We need 200,000 covers a year for the track gearboxes of a toy car, two a car. The cover closes the gears in and carries the wheel's shaft. Datum: the drive axle; x along the car, y up, z outward from the car's middle, millimetres.
- Meets the case at z 22: outline x ±13.7, y -13.1 to 23.2. The case has 2 mm dowels, 2 high, at (±10.9, 7.6), and takes 2.3 x 6 screws at (±11.1, 20.6).
- Longer 2.3 screws at (±11.1, -10.5) come through the car's side, whose pads lie at z 29, and draw the gearbox against them.
- Shaft: 9 mm acetal journal out to z 38.7, thrust collar at z 25.15. The wheel's hub starts at z 39.1, its track's middle is at z 45.
- Output gear 21.6 across, up to z 24.8. Middle gear's end at z 25.15, on a 2 mm pin at (-0.89, 12.92) that ends at z 27.6. The motor's pinion at (9, 14) ends at z 24.
- Passes a 12.1 opening in the hull's side.
- A 0.3 kg car may fall 0.5 m onto the wheel. Greased; keep grit out.

The wheel's load acts outside the gearbox, so the bearing goes out to meet it. A sleeve, 11.9 mm at its root, passes the hull's side and ends at z 38.6, 0.5 mm short of the hub. That leaves 6.4 mm of overhang to the track's middle. The bore tapers from 9.5 to 9.2 mm, so the mould's pin can draw and the close end lies next to the wheel. A fall onto the wheel bends the sleeve until the hull's opening catches it, and PA6 is prone to crack from a sharp corner. So the corner round its root has a 0.8 mm radius, two thirds of the sleeve's wall, which ends at z 27.4, short of the hull's side.

PA6 runs well with a greased acetal shaft and needs no bush. The cover is 4.6 mm deep over the gears, with its inner face at z 25.3, which leaves them 0.15 mm of float. Above y 17.9 no gear stands higher than the case's rim, and the cover steps down to a 1.2 mm plate.

Two sleeves reach to the pads at z 29, so the long screws clamp solid plastic and don't bend the cover. Inside the cover they narrow toward its open side, from 5 mm at z 25.3 to 4.9 mm at z 22. A single taper from end to end would leave an undercut of 0.06 mm a side for the mould's core. Sockets for the dowels place it on the case. A blind seat traps the gear pin with 0.4 mm of end float.

The model, in CadQuery:

```python
"""Gear cover."""

import math
import cadquery as cq

TRACK_Y = 45
DRAFT, LEAST_DRAFT = 1, 0.6
CLEAR_D = 2.6
BOSS_D = 5
PIN_SEAT = 2.05
PIN_FLOAT = 0.4
LEAD_IN = 0.4
HUB_END = -5.9
MODULE = 0.5
PULL_IN = 0.05  # the centres lie so much closer, for the bearings' play opens them under load
PINION_TEETH, CLUSTER_TEETH, OUTPUT_TEETH = 10, 30, 42  # the cluster's small gear has the pinion's teeth
CENTRES_1, CENTRES_2 = (MODULE * (PINION_TEETH + n) / 2 - PULL_IN for n in (CLUSTER_TEETH, OUTPUT_TEETH))
MOTOR_AT = (9, 14)
MOTOR_FAR = math.hypot(*MOTOR_AT)
CLUSTER_ANGLE = math.degrees(math.atan2(MOTOR_AT[1], MOTOR_AT[0]) + math.acos((CENTRES_2**2 + MOTOR_FAR**2 - CENTRES_1**2) / (2 * CENTRES_2 * MOTOR_FAR)))
CLUSTER_AT = (CENTRES_2 * math.cos(math.radians(CLUSTER_ANGLE)), CENTRES_2 * math.sin(math.radians(CLUSTER_ANGLE)))
CASE_SPLIT = 22
CASE_TOP = 26.6
CASE_WALL = 1.2
CASE_HALF, CASE_LOW, CASE_HIGH, CASE_STEP = 13.7, -13.1, 23.2, 17.9
CASE_SCREWS = [(s * (CASE_HALF - 2.6), CASE_HIGH - 2.6) for s in (-1, 1)]
MOUNT_SCREWS = [(s * (CASE_HALF - 2.6), CASE_LOW + 2.6) for s in (-1, 1)]
MOUNT_Y = 29  # face of the chassis pads that the unit is drawn against
DOWELS, DOWEL_D, DOWEL_L = [(s * 10.9, 7.6) for s in (-1, 1)], 2, 2  # they place the cover on the case
SHAFT_D = 9
SHAFT_PLAY = 0.2
BEARING_D = 11.8
BEARING_ROOT_R = 0.8  # a fall onto the wheel bends the bearing's sleeve at its root
GEAR_PIN_Z, GEAR_PIN_L = 13.6, 14


def post(x, y, z0, z1, d, draft=DRAFT):
    """An upright peg, d across at z0 and narrowing toward z1."""
    length = abs(z1 - z0)
    return cq.Solid.makeCone(d / 2, d / 2 - length * math.tan(math.radians(draft)), length, cq.Vector(x, y, z0), cq.Vector(0, 0, z1 - z0))


def lead_in(x, y, z, way, d):
    """The chamfer at the mouth of a bore that runs up (1) or down (-1) from z."""
    return post(x, y, z, z + way * (LEAD_IN + 0.1), d + 2 * LEAD_IN, 45)


COVER_INSIDE = CASE_TOP - 1.3
HEX_START = TRACK_Y + HUB_END - 0.1
BEARING_END = HEX_START - 0.4


def case_outline(wall, high, z0, z1):
    outline = cq.Sketch().rect(2 * (CASE_HALF - wall), high - CASE_LOW - 2 * wall).vertices().fillet(2.6 - wall)
    return cq.Workplane("XY", origin=(0, (CASE_LOW + high) / 2, z0)).placeSketch(outline).extrude(z1 - z0, taper=DRAFT)


cover = (
    case_outline(0, CASE_HIGH, CASE_SPLIT, CASE_SPLIT + CASE_WALL)
    .union(case_outline(0, CASE_STEP, CASE_SPLIT, CASE_TOP))
    .cut(case_outline(CASE_WALL - 0.1, CASE_STEP, CASE_SPLIT, COVER_INSIDE))
)

for x, y in MOUNT_SCREWS:  # sleeves that reach to the chassis
    # they narrow both ways from the roof, so that the mould can draw
    cover = cover.union(post(x, y, COVER_INSIDE, CASE_SPLIT, BOSS_D)).union(post(x, y, CASE_TOP, MOUNT_Y, BOSS_D - 0.15))
    cover = cover.cut(post(x, y, MOUNT_Y, CASE_SPLIT, CLEAR_D + 0.1, LEAST_DRAFT))

cover = (
    cover.union(post(0, 0, CASE_TOP, BEARING_END, BEARING_D + 0.1, LEAST_DRAFT))
    .union(post(*CLUSTER_AT, CASE_TOP, GEAR_PIN_Z + GEAR_PIN_L + PIN_FLOAT + 1, 4.4))
    .edges(cq.selectors.NearestToPointSelector((0, 0, CASE_TOP)))
    .fillet(BEARING_ROOT_R)
)

cover = cover.cut(post(0, 0, COVER_INSIDE, BEARING_END, SHAFT_D + SHAFT_PLAY + 0.3, 0.65)).cut(lead_in(0, 0, COVER_INSIDE, 1, SHAFT_D + SHAFT_PLAY + 0.3))

pin_seat = (
    cq.Workplane("XY", origin=(*CLUSTER_AT, COVER_INSIDE))
    .circle(PIN_SEAT / 2)
    .extrude(GEAR_PIN_Z + GEAR_PIN_L + PIN_FLOAT - COVER_INSIDE)
)
cover = cover.cut(pin_seat).cut(lead_in(*CLUSTER_AT, COVER_INSIDE, 1, PIN_SEAT))

for x, y in DOWELS:
    cover = cover.union(post(x, y, COVER_INSIDE, CASE_SPLIT, 4))

split = cq.Workplane("XY", origin=(0, 0, CASE_SPLIT))
cover = cover.cut(split.pushPoints(DOWELS).circle((DOWEL_D + 0.1) / 2).extrude(DOWEL_L + 0.6))
cover = cover.cut(split.pushPoints(CASE_SCREWS).circle(CLEAR_D / 2).extrude(CASE_WALL))

result = cover
```
